Oil that condenses high up in a diffusion pump drips onto the hot jet stack, where it would boil off again toward the vacuum chamber. We want a shield that catches these drops over one of the stack's hoods and sheds them past it.

Heights are from the hood's flat top, which lies between radii 149 and 185 mm before its corners are rounded. Inside that, the hood rises at 30° to the vertical to a neck of 270 mm diameter, which it meets 24 mm up. Outside, it slopes down at the same angle to a rim at radius 204, 33 mm below. The drops fall from a rim higher up, at radius 161 to 163.

The shield stands on three spacers, 4 mm high and 10 across, at radius 166 and 60, 180 and 300°. M5 screws pass down through it. It should touch the hood nowhere else. The pump's shell has a 539.8 mm bore, and gas must pass inside it.

It carries only its own weight, in vacuum and silicone oil vapour. We build 150 pumps a year with one each.

A shield only helps if it runs cooler than the hood, so it follows the hood's shape at a distance. In vacuum, little heat crosses the gap except by radiation and through the three spacers and their screws. The gap is 4 mm over the flat top and about 6 mm along both slopes.

It is spun from 2 mm aluminium, which suits a thin ring 420 mm across that carries no load. The shape widens downward throughout, so it comes off the former.

The drops land on the flat part. Toward the neck the sheet rises 19 mm, so oil can't run inward and leaves over the outer rim. That rim has an inside radius of 208.5 mm, 4 mm beyond the hood's rim, so the oil falls clear of it. It still leaves about 60 mm to the shell for the gas.

The centre hole is 278 mm, which keeps the edge nearly 3 mm off the hot metal where neck and slope meet. Three 5.5 mm holes clear the M5 screws.

The part in OpenSCAD (millimetres):

```openscad
// Third shield. Heights here are from the floor under the pump; the hood's flat top is at 671.

$fn = 240;

NOZZLE_3 = [182, 665];
NOZZLE_2 = [135, 875];
JET_T = 2;
JET_CORNER = 4;
JET_GAP = 4;
JET_SLOPE = tan(30);
SHOULDER = 34;
SKIRT = 32;
SCREW_INSET = 16;
JET_SCREW_AZ = [60, 180, 300];
STEP = JET_T + JET_GAP;
CLEAR_5 = 5.5;  // clearance hole
BEND_STEPS = 6;
eps = 0.01;

function heading(a, b) = atan2(b.y - a.y, b.x - a.x);
function normal(angle) = [-sin(angle), cos(angle)];

// One rounded corner of the line, moved to its left by side.
function bend(a, b, c, side) =
    let (
        from = heading(a, b),
        to = heading(b, c),
        turn = sign(to - from),
        radius = JET_CORNER + (turn > 0 ? JET_T : 0),
        centre = b + turn * radius * (normal(from) + normal(to)) / (1 + cos(to - from))
    )
    [for (i = [0:BEND_STEPS])
        centre + (side - turn * radius) * normal(from + (to - from) * i / BEND_STEPS)];

// The line with its corners rounded, so that the sheet bends at JET_CORNER either way.
function mandrel(line, side = 0) =
    let (last = len(line) - 1)
    [
        line[0] + side * normal(heading(line[0], line[1])),
        for (i = [1:last - 1]) each bend(line[i - 1], line[i], line[i + 1], side),
        line[last] + side * normal(heading(line[last - 1], line[last]))
    ];

module spun(line) {
    inside = mandrel(line);
    outside = mandrel(line, JET_T);
    rotate_extrude()
        polygon([each inside, for (i = [len(outside) - 1:-1:0]) outside[i]]);
}

// From the radius neck: a cone, the shoulder over a nozzle's lip, and the skirt that turns the jet down.
function hood(nozzle, neck, lift = 0) =
    let (r = nozzle[0] + lift, z = nozzle[1] + JET_GAP + lift)
    [
        [neck, z + (r - SHOULDER - neck) / JET_SLOPE],
        [r - SHOULDER, z],
        [r + JET_T, z],
        [r + JET_T + SKIRT * JET_SLOPE, z - SKIRT]
    ];

function topped(hole, line) = [[hole / 2, line[0][1]], each line];

module jet_screws(nozzle, lift = 0) {
    for (az = JET_SCREW_AZ)
        rotate([0, 0, az])
            translate([nozzle[0] - SCREW_INSET, 0, nozzle[1] + lift])
                children();
}

difference() {
    spun(topped(2 * (NOZZLE_2[0] + JET_GAP), hood(NOZZLE_3, NOZZLE_2[0] + 2 * JET_GAP, STEP)));
    jet_screws(NOZZLE_3, 2 * STEP)
        translate([0, 0, -STEP])
            cylinder(d = CLEAR_5, h = STEP + eps, $fn = 96);
}
```
